This is the upright of a floor pedestal that carries a 130 kg robot arm. Heights are from the floor, sideways positions from the arm's vertical axis.

- Below: a floor plate, upper face at 20 mm.
- Above: a plate 287.8 mm square with 5.9 mm corners closes the upright's mouth from inside, its top at 574 mm. It is 20 mm thick and welded in, and behind the two upper duct screws it has holes 9 mm wide and 5 mm deep for their tips. A separate 300 mm square plate lies over it, underside at 580 mm, and must not touch the upright.
- Rear face, 150 mm behind the axis: a 2 mm sheet duct, held by four M6 screws 120 mm to each side, at heights of 70 and 562 mm.
- Working load: 1,500 N m of tipping, which may move the hand, 1,388 mm out, by 0.1 mm at most.
- Worst blow: 14,000 N m of tipping.
- Indoors, with oil film; hands touch the upper edge.
- 400 a year.

Stiffness decides, not strength. I take standard square tube, 300 x 300 x 6 mm in S235, because its inside, nominally 288 mm, suits the 287.8 mm plate and its outside lines up with the plate on top. A 287.8 mm plate wouldn't go into every tube, though: EN 10219 lets the tube's outside vary by 1.8 mm and its wall by 0.5 mm, so the inside can be 285.2 mm, which is 2.6 mm too small. So I have the bead of the tube's seam ground off inside the top 30 mm, 5 mm past the plate's underside, and ask the plate's designer to have each plate then cut to the outline of its own tube's mouth, 0.2 mm smaller across. That makes it 285 mm in the tightest tube, and its corners and any skew follow the tube's.

Under 1,500 N m it tilts by 1.5e6 x 559 / (210,000 x 9.96e7) = 0.00004 rad, which is 0.06 mm at the hand. The 14,000 N m blow gives 14e6 / 664,000 = 21 MPa square to a face. The arm turns, so the blow can also come toward a corner, 207 mm from the axis, where it gives 14e6 x 207 / 9.96e7 = 29 MPa.

The tube is sawn to 559 mm. It starts on the floor plate and ends at 579 mm, so it stands 5 mm above the inner plate, hides the joint and stays 1 mm clear of the top plate. The outer upper edge is ground off by 0.5 mm for hands.

The duct's four M6 threads are tapped straight into the 6 mm wall, which gives six turns, enough for a sheet duct without weld nuts.

The model, in build123d:

```python
"""Column."""

import math
from collections import namedtuple
from build123d import *

PEDESTAL_H = 600
LEAD = 0.5  # lead-in chamfer of seats and spigots
EDGE_BREAK = 0.5  # comes off cut edges that a hand meets
PITCH = {3: 0.5, 4: 0.7, 5: 0.8, 6: 1, 8: 1.25, 10: 1.5, 12: 1.75}
TAP_DRILL = {3: 2.5, 4: 3.3, 5: 4.2, 6: 5, 8: 6.8, 10: 8.5, 12: 10.2}


def point(axis, level, a=0, b=0):
    return Vector({"X": (level, a, b), "Y": (a, level, b), "Z": (a, b, level)}[axis[-1]])


def sign(side):
    return -1 if side[0] == "-" else 1


def spot(side, level, a=0, b=0):
    """A place on the face that looks toward side ("-Y"), with its z pointing out of the face."""
    return Location(Plane(point(side, level, a, b), x_dir=(0, 1, 0) if side[1] == "X" else (1, 0, 0), z_dir=point(side, sign(side))))


def grid(first, second):
    return [(a, b) for a in first for b in second]


def both(value, about=0):
    return (about - value, about + value)


def inset(outline, by):
    return [(a, b, r - by) for a, b, r in outline]


def arcs(outline):
    """An outline is a list of circles (a, b, radius) with a string drawn round them; this gives the start, middle and end of the string's arc on each."""
    def normal(c0, c1):
        return math.atan2(c1[1] - c0[1], c1[0] - c0[0]) - math.acos((c0[2] - c1[2]) / math.dist(c0[:2], c1[:2]))
    for before, (a, b, r), after in zip(outline[-1:] + outline[:-1], outline, outline[1:] + outline[:1]):
        start, end = normal(before, (a, b, r)), normal((a, b, r), after)
        sweep = (end - start) % math.tau - (math.tau if r < 0 else 0)
        yield [(a + r * math.cos(start + f * sweep), b + r * math.sin(start + f * sweep)) for f in (0, 0.5, 1)]


def loop(outline, axis="Z", level=0):
    if len(outline) == 1:
        a, b, r = outline[0]
        return Wire.make_circle(r, Plane(spot("+" + axis[-1], level, a, b)))
    spans, edges = [[point(axis, level, *p) for p in arc] for arc in arcs(outline)], []
    for arc, following in zip(spans, spans[1:] + spans[:1]):
        if (arc[0] - arc[2]).length > 1e-6:
            edges.append(Edge.make_three_point_arc(*arc))
        edges.append(Edge.make_line(arc[2], following[0]))
    return Wire(edges)


def prism(outline, axis, start, end):
    return Solid.extrude(Face(loop(outline, axis, start)), point(axis, end - start))


def rod(d, axis, start, end, at=(0, 0)):
    return prism([(*at, d / 2)], axis, start, end)


def tapered(outline, axis, levels, edges=()):
    """A body through (level, inset) stations; edges are (level, fillet radius)."""
    body = Solid.make_loft([loop(inset(outline, by), axis, level) for level, by in levels], ruled=True)
    way = {"X": Axis.X, "Y": Axis.Y, "Z": Axis.Z}[axis[-1]]
    for level, radius in edges:
        body = body.fillet(radius, body.faces().filter_by(way).filter_by_position(way, level - 0.01, level + 0.01)[0].edges())
    return body


Facing = namedtuple("Facing", "side level outline over band", defaults=(5, 0))  # an open face; band: only a rim so wide is metal
Seat = namedtuple("Seat", "side level outline over band", defaults=(5, 0))  # a sunk face with walls
BackFace = namedtuple("BackFace", "side level d over")  # faced through a bore, from the side that it looks away from
Bore = namedtuple("Bore", "side top depth d cored at lead", defaults=(0, (0, 0), LEAD))  # cored: the diameter as cast
Tapped = namedtuple("Tapped", "side top m at depth through", defaults=(False,))
Drilled = namedtuple("Drilled", "side top d at depth")
Reamed = namedtuple("Reamed", "side top d at depth through", defaults=(False,))  # H7
Track = namedtuple("Track", "side top depth radius width half")  # a slot round Z, half degrees to each side of x
Sunk = namedtuple("Sunk", "side level d at over")  # a counterbore or spot face down to level


def tap_hole_depth(cut):
    return cut.depth + (0 if cut.through else 4 * PITCH[cut.m])


def track_loop(cut):
    first, middle, last = (Pos(0, 0, cut.top - cut.depth) * Rot(0, 0, angle) * Pos(cut.radius, 0) for angle in (-cut.half, 0, cut.half))
    h = cut.width / 2
    spans = [[first * Pos(h, 0), middle * Pos(h, 0), last * Pos(h, 0)], [last * Pos(h, 0), last * Pos(0, h), last * Pos(-h, 0)],
             [last * Pos(-h, 0), middle * Pos(-h, 0), first * Pos(-h, 0)], [first * Pos(-h, 0), first * Pos(0, -h), first * Pos(h, 0)]]
    return Wire([Edge.make_three_point_arc(*[place.position for place in span]) for span in spans])


def cutters(cut):
    s, side = sign(cut.side), cut.side
    if isinstance(cut, Track):
        return [Solid.extrude(Face(track_loop(cut)), (0, 0, cut.depth + 1))]
    if isinstance(cut, (Facing, Seat)):
        return [prism(inset(cut.outline, -6 * isinstance(cut, Facing)), side, cut.level, cut.level + s * cut.over)]
    if isinstance(cut, BackFace):
        return [rod(cut.d, side, cut.level, cut.level - s * cut.over)]
    if isinstance(cut, Bore):
        lead = [(cut.top - s * cut.lead, 0), (cut.top, -cut.lead), (cut.top + s * 0.01, -cut.lead)] if cut.lead else [(cut.top + s * 0.01, 0)]
        return [tapered([(*cut.at, cut.d / 2)], side, [(cut.top - s * cut.depth, 0), *lead])]
    if isinstance(cut, Sunk):
        return [rod(cut.d, side, cut.level, cut.level + s * cut.over, at) for at in cut.at]
    if isinstance(cut, Drilled):
        return [rod(cut.d, side, cut.top + s, cut.top - s * cut.depth, at) for at in cut.at]
    if isinstance(cut, Reamed):
        pilots = [rod(cut.d - 0.2, side, cut.top - s * cut.depth, cut.top - s * (cut.depth + 1), at) for at in cut.at if not cut.through]
        return cutters(Drilled(*cut[:5])) + pilots
    holes = [rod(cut.m, side, cut.top + s, cut.top - s * cut.depth, at) for at in cut.at]
    return holes + [rod(TAP_DRILL[cut.m], side, cut.top - s * cut.depth, cut.top - s * tap_hole_depth(cut), at) for at in cut.at if not cut.through]


def machine(cuts):
    """Cuts faces, seats, bores and holes into the part that is being built."""
    for cut in cuts:
        add(cutters(cut), mode=Mode.SUBTRACT)


# Stock tube, nominal sizes. The seam's bead is ground off inside the top 30, and the plate that is welded in there must be cut to its own tube
COLUMN, COLUMN_WALL, COLUMN_R = 300, 6, 12
PEDESTAL_PLATE = 20
TOP_GAP = 1
COLUMN_TOP = PEDESTAL_H - PEDESTAL_PLATE - TOP_GAP
DUCT_HALF = 105
DUCT_SCREWS = grid(both(DUCT_HALF + 15), (70, PEDESTAL_H - 38))
COLUMN_CUTS = [Tapped("-X", -COLUMN / 2, 6, DUCT_SCREWS, COLUMN_WALL, True)]

with BuildPart() as column:
    with BuildSketch(Plane.XY.offset(PEDESTAL_PLATE)):
        RectangleRounded(COLUMN, COLUMN, COLUMN_R)
        RectangleRounded(COLUMN - 2 * COLUMN_WALL, COLUMN - 2 * COLUMN_WALL, COLUMN_R - COLUMN_WALL, mode=Mode.SUBTRACT)
    extrude(amount=COLUMN_TOP - PEDESTAL_PLATE)
    chamfer(column.faces().sort_by(Axis.Z)[-1].outer_wire().edges(), EDGE_BREAK)
    machine(COLUMN_CUTS)

result = column.part
```
